- Rotor shaft and output of a servo motor. Datum: the shoulder at z = 0 where a customer's hub seats; z runs rearward.
- Hub: 14 k6 x 30 in front of the datum, 5 x 5 x 20 key centred at z = -15, M5 centre hole.
- Bearings 15 x 35 x 11 at z = 8 to 19 and 150 to 161. Neither inner ring may creep outward.
- Rotor core with its end rings: bore 20 H7, z = 22 to 124, pushed on from the rear and stopped at the front.
- Encoder hub: blind 12.7 mm bore, floor at z = 175, one central M5 screw.
- Belt pull 400 N at z = -15; 14.4 N m peak; 3000 rpm.
- 4,000 a year.

Everything slides on from one end or the other, so the diameters step down both ways from a 23 mm collar at z = 20 to 22, which stops the core. C45 bar is turned, knurled under the core, milled for the key and ground between centres.

The core's seat is 20.04 mm, a press fit. Behind it the shaft is 19 mm, so the core passes freely. The 19 mm shoulders locate both bearings on 15 mm journals, and a 14.3 mm circlip groove outside each keeps it there.

The front groove is the sharpest notch near the belt: 400 x 23 / 287 = 32 MPa in bending, far below what C45 endures even with the notch tripling it.

The keyway is 3 mm deep and 0.02 mm under the key's width, for a tight seat. Both ends have M5 threads with 60° centres, which also carry the shaft for grinding.

The part in build123d (millimetres):

```python
"""Shaft."""

import math
from build123d import *

LEAD_IN = 0.5
NOSE_AT = 1
SEAL_SEAT_L = 5
PITCH = {2.5: 0.45, 3: 0.5, 4: 0.7, 5: 0.8}
THREAD_DEPTH = {2.5: 6.5, 3: 8, 4: 11, 5: 13}
DRILL_DEPTH = {2.5: 8, 3: 10, 4: 13.5, 5: 16}
BEARING_BORE = 15
BEARING_W = 11
REAR_BEARING_AT = 150
WAVE_H = 1.7
SHIM_T = 0.3
SPRING_SEAT_AT = NOSE_AT + SEAL_SEAT_L
FRONT_BEARING_AT = SPRING_SEAT_AT + SHIM_T + WAVE_H
CLIP_AT = REAR_BEARING_AT + BEARING_W
EXTERNAL_CIRCLIP_GROOVE = 14.3  # groove diameter
SHAFT_GROOVE_W = 1.1
STACK_L = 90
STACK_AT = 28
STACK_END_AT = STACK_AT + STACK_L
CORE_BORE_D = 20
CORE_PRESS = 0.04  # the seat has a straight knurl, whose crests stand another 0.2 over and take the torque
END_RING_L = 6
SHAFT_END_D, SHAFT_END_L = 14, 30
KEY_W, KEY_L, KEYWAY_DEPTH = 5, 20, 3
KEYWAY_W = KEY_W - 0.02  # P9, a tight seat
KEY_AT = -SHAFT_END_L / 2
CENTRE_SINK_D = 8
SHOULDER_D = 19
COLLAR_D, COLLAR_L = 23, 2
STUB_D = 12.7  # for the encoder's blind hollow hub
STUB_AT = CLIP_AT + 3
SHAFT_TAIL_AT = 175
UNDER = (Align.CENTER, Align.CENTER, Align.MAX)


def facing_front(z):
    """A plane at z whose normal points to the front, with y still up."""
    return Plane((0, 0, z), x_dir=(-1, 0, 0), z_dir=(0, 0, -1))


def half_section(points):
    """The face that a turned shape is revolved from, through points (diameter, z)."""
    with BuildSketch(Plane.XZ) as section:
        with BuildLine():
            Polyline([(d / 2, z) for d, z in points], close=True)
        make_face()
    return section.sketch


def tapped_hole(size):
    """A blind tapped hole, at each current location."""
    Cylinder((size - PITCH[size]) / 2, DRILL_DEPTH[size], align=UNDER, mode=Mode.SUBTRACT)
    Cylinder(size / 2, THREAD_DEPTH[size], align=UNDER, mode=Mode.SUBTRACT)


def shaft_points():
    """The shaft's outline as (diameter, station), from the drive end to the encoder stub; a hub seats on the square shoulder at 0."""
    c, seat = LEAD_IN, CORE_BORE_D + CORE_PRESS
    collar, seat_end = STACK_AT - END_RING_L, STACK_END_AT + END_RING_L
    front_groove = FRONT_BEARING_AT - SHAFT_GROOVE_W
    return [
        (SHAFT_END_D - 4 * c, -SHAFT_END_L), (SHAFT_END_D, 2 * c - SHAFT_END_L), (SHAFT_END_D, 0),
        (BEARING_BORE, 0), (BEARING_BORE, front_groove), (EXTERNAL_CIRCLIP_GROOVE, front_groove),
        (EXTERNAL_CIRCLIP_GROOVE, FRONT_BEARING_AT), (BEARING_BORE, FRONT_BEARING_AT), (BEARING_BORE, FRONT_BEARING_AT + BEARING_W),
        (SHOULDER_D, FRONT_BEARING_AT + BEARING_W), (SHOULDER_D, collar - COLLAR_L), (COLLAR_D, collar - COLLAR_L), (COLLAR_D, collar),
        (seat, collar), (seat, seat_end), (SHOULDER_D, seat_end + 2), (SHOULDER_D, REAR_BEARING_AT),
        (BEARING_BORE, REAR_BEARING_AT), (BEARING_BORE, CLIP_AT), (EXTERNAL_CIRCLIP_GROOVE, CLIP_AT), (EXTERNAL_CIRCLIP_GROOVE, CLIP_AT + SHAFT_GROOVE_W),
        (BEARING_BORE, CLIP_AT + SHAFT_GROOVE_W), (BEARING_BORE, STUB_AT - c), (BEARING_BORE - 2 * c, STUB_AT),
        (STUB_D, STUB_AT), (STUB_D, SHAFT_TAIL_AT - c), (STUB_D - 2 * c, SHAFT_TAIL_AT)]


with BuildPart() as shaft:
    revolve(half_section([(0, -SHAFT_END_L), *shaft_points(), (0, SHAFT_TAIL_AT)]), Axis.Z)
    with Locations(facing_front(-SHAFT_END_L), Plane.XY.offset(SHAFT_TAIL_AT)):
        tapped_hole(5)
        Cone(0, CENTRE_SINK_D / 2, CENTRE_SINK_D / 2 / math.tan(math.radians(30)), align=UNDER, mode=Mode.SUBTRACT)
    with BuildSketch(Plane.XZ.offset(SHAFT_END_D / 2 - KEYWAY_DEPTH)):
        with Locations((0, KEY_AT)):
            SlotOverall(KEY_L, KEYWAY_W, rotation=90)
    extrude(amount=KEYWAY_DEPTH, mode=Mode.SUBTRACT)

result = shaft.part
```
